This ring closes the top of a stack of pump stators and passes a spring's load into it. Zero is the upper face of the top stator, which is two loose half-discs, 74.8 mm across and 0.4 thick, that have to be kept together.

Under the stator is a spacer with a spigot 74.94 mm across, from -0.4 to -1.8, where it steps out to full diameter. The stack stands in a 78 mm bore. A wave spring, 72.4 mm inside and 77.4 outside, presses down with 250 N; its seat must be at +1.3, and the casing's shoulder lies 1.5 above that. The spring must stay central. At assembly the ring is lowered over a finished rotor of 69 mm. It sits in high vacuum, baked to 100 °C. Make 4,000 a year.

Three things have to be centred on one another: the stator halves, the spacer below and the spring above. One turned ring of 6061-T6 does it, light and clean in vacuum.

A skirt with a 75 mm bore reaches down 1.6 mm. It shuts in the two halves and still grips 0.9 mm of the spacer's spigot, while staying 0.2 mm off the step, so the load goes through the stator and not the skirt. A 0.3 mm chamfer leads it on.

On top, a rim 72 mm across stands 1 mm above the spring's seat. It centres the spring with 0.2 mm to spare all round and ends 0.5 mm short of the casing's shoulder.

The 70 mm bore passes the rotor, and 77.94 mm outside slides in the casing. Seat and underside must be parallel, as the clamping force runs between them.

The part in OpenSCAD (millimetres):

```openscad
// Top ring.

$fn = 192;

EDGE = 0.3;
STACK_D = 78;
PLAY = 0.06;
SPACER_ID = 70;
NEST_D = 75;
NEST_H = 1.6;
STACK_SPRING = [72.4, 77.4, 1.5];
TOP_RING_H = 1.3;

STACK_R = (STACK_D - PLAY) / 2;
SKIRT_IN = [
    [NEST_D / 2 + EDGE, -NEST_H],
    [NEST_D / 2, EDGE - NEST_H],
    [NEST_D / 2, 0],
    [SPACER_ID / 2, 0]
];

function spigot(top, d, h) = [[d / 2, top], [d / 2, top - h], [STACK_R, top - h]];

RING_TOP = spigot(TOP_RING_H + 1, STACK_SPRING[0] - 0.4, 1);

// A solid of revolution about Z through [radius, z] points.
module turned(points) {
    rotate_extrude()
        polygon(points);
}

turned(concat(
    [[SPACER_ID / 2, RING_TOP[0][1]]],
    RING_TOP,
    [[STACK_R, -NEST_H]],
    SKIRT_IN
));
```
